- Joins a robot's shoulder to its elbow; the axes are parallel, 760 mm apart. Datum: shoulder axis, z toward the elbow, y along the axis.
- Shoulder reducer: output face at y = 127, 180 across, twelve M12 threads on a 140 circle. Its case, 202 across, ends at y = 117.
- Elbow reducer: output face at y = 109, 134 across, twelve M10 on 104. Its case, 160 across, ends at y = 99.
- Within 135 mm of the shoulder axis, the turret fills everything below y = 80; under the axis it reaches that height farther out too. The heads of the reducers' case screws stand higher: to y = 87 on a 220 circle at the shoulder, and to y = 83 on a 175 circle at the elbow.
- Peak torques: 3,800 N m at the shoulder, 1,750 at the elbow; 2,100 N m of twist about z.
- Rubber buffers at y = 118 end the travel: two of 50 strike about 200 from the shoulder axis, two of 30 about 230 and 125 from the elbow axis.
- A 21 mm cable trunk passes along it, protected, clamped at z = 170 and 604.
- Weight counts; 400 a year.

Twist and bending together call for a closed box, and weight for aluminium. So it is an A356 sand casting round one core, and the cable runs in the hollow.

The box is 90 deep, from y = 90 to 180, and about 126 wide at the waist, with face walls of 14. The shoulder's peak bends it to about 3.8e6 / 1.6e5 = 24 MPa. The twist adds 2.1e6 / (2 × 8,500 × 14) = 9 MPa of shear where the box is closed. At the edges of the openings I estimate up to 54 MPa, still to be tested.

Openings weaken a box most when they face each other. The two cable windows, 42 by 58, therefore lie at other heights than the core holes of 62 and 48 in the opposite wall.

Each hub has a floor 22 thick under the screw heads, which are reached from the open side and bear on hard washers. Pockets clear the reducer cases. The side walls thicken toward the shoulder, where the large buffers strike, and a cast horn meets one elbow buffer.

Both hubs are machined on a long table, for their distance.

The part in CadQuery (millimetres):

```python
"""Lower arm."""

import math
import cadquery as cq

LOWER_L = 760
DRAFT = 1.5
STOCK = 3  # machining stock on castings
LEAD = 0.6  # lead-in chamfer of seats
PITCH = {4: 0.7, 5: 0.8, 6: 1, 8: 1.25}
CLEAR = {10: 11, 12: 13.5}
O = (0, 0)
NEAR, FAR = -1, 1  # the sides of the arm, by the way they face along Y


def polar(r, angle, at=O):
    return at[0] + r * math.cos(math.radians(angle)), at[1] + r * math.sin(math.radians(angle))


def ring(n, d, start=0, at=O):
    return [polar(d / 2, start + 360 * k / n, at) for k in range(n)]


def grid(w, h, at=O):
    return [(at[0] + i * w / 2, at[1] + j * h / 2) for i, j in ((-1, -1), (1, -1), (1, 1), (-1, 1))]


def disc(d, at=O):
    return [(*at, d / 2)]


def oblong(u0, v0, u1, v1, r):
    return [(u0 + r, v0 + r, r), (u1 - r, v0 + r, r), (u1 - r, v1 - r, r), (u0 + r, v1 - r, r)]


def slot(a, b, width):
    return disc(width, a) + disc(width, b)


def rounded(*corners):
    """The outline of a polygon whose corners (u, v, r) are rounded."""
    arcs = []
    for before, (u, v, r), after in zip(corners[-1:] + corners, corners, corners[1:] + corners):
        a, b = ((cq.Vector(*p[:2]) - cq.Vector(u, v)).normalized() for p in (before, after))
        turn = b.cross(a).z
        centre = cq.Vector(u, v) + (a + b) * (r / abs(turn))
        arcs.append((centre.x, centre.y, math.copysign(r, turn)))
    return arcs


def grown(arcs, by):
    return [(u, v, r + by) for u, v, r in arcs]


def sweeps(arcs):
    """Each arc of an outline with the angles at which it starts and ends."""
    normals = [
        math.degrees(math.atan2(b[1] - a[1], b[0] - a[0]) - math.acos((a[2] - b[2]) / math.dist(a[:2], b[:2])))
        for a, b in zip(arcs, arcs[1:] + arcs)
    ]
    return [
        ((u, v), r, a, a + ((b - a) % 360 if r > 0 else -((a - b) % 360)))
        for (u, v, r), a, b in zip(arcs, normals[-1:] + normals, normals)
    ]


def sketch(arcs, level):
    """The wire of an outline (x, z) at a level of Y."""
    plane = cq.Workplane("XZ", origin=(0, level, 0))
    if len(arcs) == 1:
        u, v, r = arcs[0]
        return plane.moveTo(u, v).circle(r).val()
    runs = [[polar(r, t, at) for t in (a, (a + b) / 2, b)] for at, r, a, b in sweeps(arcs)]
    path = plane.moveTo(*runs[0][0]).threePointArc(*runs[0][1:])
    for start, middle, end in runs[1:]:
        path = path.lineTo(*start).threePointArc(middle, end)
    return path.close().val()


def slab(arcs, foot, top, edge=0, draft=DRAFT):
    """A drafted boss: it has the outline at its top, where its edge is rounded, and widens to its foot."""
    spread = abs(top - foot) * math.tan(math.radians(draft))
    solid = cq.Workplane(obj=cq.Solid.makeLoft([sketch(grown(arcs, spread), foot), sketch(arcs, top)], True))
    return solid.faces(">Y" if top > foot else "<Y").edges().fillet(edge) if edge else solid


def both_ways(arcs, near, parting, far, edge=0):
    """A body drafted to both sides of a parting across Y."""
    return slab(arcs, parting, near, edge).union(slab(arcs, parting, far, edge))


def turned(side, level, points, profile):
    """Turned tools at the points of a side; the profile is given as (diameter, height out of the side)."""
    tool = (
        cq.Workplane("XY")
        .polyline([(d / 2, level + side * h) for d, h in profile])
        .close()
        .revolve(360, (0, 0, 0), (0, 1, 0))
        .val()
    )
    return cq.Workplane("XY").newObject([tool.moved(cq.Location((x, 0, z))) for x, z in points])


def seat(side, level, at, d, top):
    """A bore down to level."""
    h, mouth = abs(top - level), d + 2 * LEAD
    return turned(side, level, [at], [(0, 0), (d, 0), (d, h - LEAD), (mouth, h), (mouth, h + 0.5), (0, h + 0.5)])


def holes(side, level, points, d, depth, tip=20, thread=0, pitch=0):
    core = d - pitch
    point = core / 2 * math.tan(math.radians(tip))
    threaded = [(d, -thread), (core, -thread)] if thread else []
    return turned(side, level, points, [(0, 0.5), (d, 0.5), *threaded, (core, -depth), (0, -depth - point)])


def tapped(side, level, points, m, thread, drilled=0, pitch=0):
    pitch = pitch or PITCH[m]
    return holes(side, level, points, m, drilled or thread + 3 * pitch, thread=thread, pitch=pitch)


def clearance(side, level, points, m, depth):
    return holes(side, level, points, CLEAR[m], depth + 1)


LARGE = dict(pilot=202, face=72, out_d=180, out_m=12, out_pcd=140)  # J1 and J2
MEDIUM = dict(pilot=160, face=54, out_d=134, out_m=10, out_pcd=104)  # J3
CLAMP_PITCH = 38


def carrier_holes(unit, at=O):
    return ring(12, unit["out_pcd"], 15, at)


def clamp_holes(at, spin=0):
    return ring(2, CLAMP_PITCH, spin, at)


J2_SEAT = 55
ARM_NEAR, ARM_PARTING, ARM_FAR, ARM_WALL = 90, 135, 180, 14
ARM_TOP = (0, LOWER_L)
ARM = [(0, 0, 118), (366, 275, -300), (363, 590, -300), (*ARM_TOP, 93), (-363, 590, -300), (-366, 275, -300)]
J3_SEAT = 55
J2_FACE, J3_FACE = J2_SEAT + LARGE["face"], J3_SEAT + MEDIUM["face"]
J2_HEADS, J3_HEADS = J2_FACE + 22, J3_FACE + 22
HUB_FLOORS = (J2_HEADS + 2, ARM_PARTING + 0.5)
CAP_LARGE, CAP_SMALL = ((0, 297), 62), ((0, 452), 48)  # core holes; the caps are 8 wider
ARM_CLAMPS = [(0, 170), (0, 604)]
ARM_WINDOWS = [slot(*ring(2, 16, 90, (0, z)), 42) for z in (230, 545)]  # short, and never opposite a core hole, so that the beam stays a box in torsion
SHOULDER_COVER_SCREWS, TOP_COVER_SCREWS = ring(4, 190, 45), ring(4, 146, 45)
MARK_BOSS = ARM_NEAR - 8
HORN_FACE = 112
HORN_SCREW = (92, 673)
ACCESSORY_SCREWS = grid(118, 106, (0, 342))
LOWER_ARM_CUTS = {
    "J2 carrier seat": seat(NEAR, J2_FACE, O, LARGE["out_d"], J2_FACE - 5),
    "J3 carrier seat": seat(NEAR, J3_FACE, ARM_TOP, MEDIUM["out_d"], J3_FACE - 5),
    "large cap bore": seat(NEAR, ARM_NEAR + ARM_WALL + 1, *CAP_LARGE, ARM_NEAR),
    "small cap bore": seat(NEAR, ARM_NEAR + ARM_WALL + 1, *CAP_SMALL, ARM_NEAR),
    "accessory threads": tapped(NEAR, ARM_NEAR - 1, ACCESSORY_SCREWS, 8, 14),
    "plate threads": tapped(NEAR, ARM_NEAR, [(-25, 385), (25, 385)], 6, ARM_WALL + 2),
    "horn thread": tapped(NEAR, HORN_FACE, [HORN_SCREW], 8, 14),
    "J2 grease outlet": tapped(NEAR, J2_FACE, [O], 10, 28, 30, 1),
    "J3 grease outlet": tapped(NEAR, J3_FACE, [ARM_TOP], 10, 29, 31, 1),
    "J2 screw seats": holes(FAR, HUB_FLOORS[0], carrier_holes(LARGE), 25, HUB_FLOORS[0] - J2_HEADS, tip=0),
    "J3 screw seats": holes(FAR, HUB_FLOORS[1], carrier_holes(MEDIUM, ARM_TOP), 21, HUB_FLOORS[1] - J3_HEADS, tip=0),
    "J2 screw holes": clearance(FAR, J2_HEADS, carrier_holes(LARGE), LARGE["out_m"], 22),
    "J3 screw holes": clearance(FAR, J3_HEADS, carrier_holes(MEDIUM, ARM_TOP), MEDIUM["out_m"], 22),
    "cover threads": tapped(FAR, ARM_FAR, SHOULDER_COVER_SCREWS + [(x, z + LOWER_L) for x, z in TOP_COVER_SCREWS], 4, 10),
    "clamp threads": tapped(FAR, ARM_FAR, [p for at in ARM_CLAMPS for p in clamp_holes(at)], 5, 12),
}


def seam(x0, z0, x1, z1):
    """Selects the edges that lie on the near face within a window."""
    return cq.selectors.BoxSelector((x0, ARM_NEAR - 0.1, z0), (x1, ARM_NEAR + 0.5, z1), boundingbox=True)


def lower_arm_body():
    body = (
        both_ways(ARM, ARM_NEAR, ARM_PARTING, ARM_FAR, 11)
        .cut(slab(disc(LARGE["pilot"] + 6), ARM_NEAR - 1, J2_FACE - 5, 3))
        .cut(slab(disc(MEDIUM["pilot"] + 5, ARM_TOP), ARM_NEAR - 1, J3_FACE - 5, 3))
        .cut(slab(disc(168), ARM_FAR + 1, HUB_FLOORS[0], 3))
        .cut(slab(disc(130, ARM_TOP), ARM_FAR + 1, HUB_FLOORS[1], 3))
        .union(slab(oblong(-36, 148, 28, 198, 12), ARM_NEAR + 1, MARK_BOSS, 5, 20))  # boss of the zero mark
        .edges(seam(-45, 140, 37, 206))
        .fillet(5)
    )
    for p in ACCESSORY_SCREWS:
        body = body.union(slab(disc(18, p), ARM_PARTING, ARM_NEAR - 1, 2))
    swell = slab(rounded((-50, -10, 18), (26, -10, 18), (26, 70, 60), (-4, 160, 16), (-50, 160, 16)), 34, 0, 14, 14)
    swell = swell.rotate((0, 0, 0), (1, 0, 0), 9).translate((0, ARM_NEAR + 1, 495))
    body = body.union(swell).edges(seam(-70, 495, 50, 675)).fillet(8)  # the swell that rises to the elbow
    horn = rounded((50, 668, 4), (96, 650, 4), (110, 682, 4), (64, 706, 4))
    return body.union(both_ways(horn, HORN_FACE, ARM_PARTING, 158, 2))  # horn for the upper J3 buffer


def lower_arm_room():
    """The hollow of the beam, with prints through the cap holes and the cable windows."""
    side = [(71, 116, 14), (48, 240, 200), (48, 590, 200), (58, 668, 14)]  # the walls are thickest where the J2 buffers strike
    outline = rounded(*side, *((-x, z, r) for x, z, r in side[::-1]))
    room = both_ways(outline, ARM_NEAR + ARM_WALL, ARM_PARTING, ARM_FAR - ARM_WALL, 8)
    for p in ACCESSORY_SCREWS:
        room = room.cut(slab(disc(22, p), ARM_NEAR, ARM_NEAR + 24, 3))
    for at, d in (CAP_LARGE, CAP_SMALL):
        room = room.union(slab(disc(d - 2 * STOCK, at), ARM_NEAR + ARM_WALL + 3, ARM_NEAR - 25))
    for window in ARM_WINDOWS:
        room = room.union(slab(window, ARM_FAR - ARM_WALL - 3, ARM_FAR + 25))
    return room


arm = lower_arm_body().cut(lower_arm_room())
for metal in LOWER_ARM_CUTS.values():
    arm = arm.cut(metal)

result = arm
```
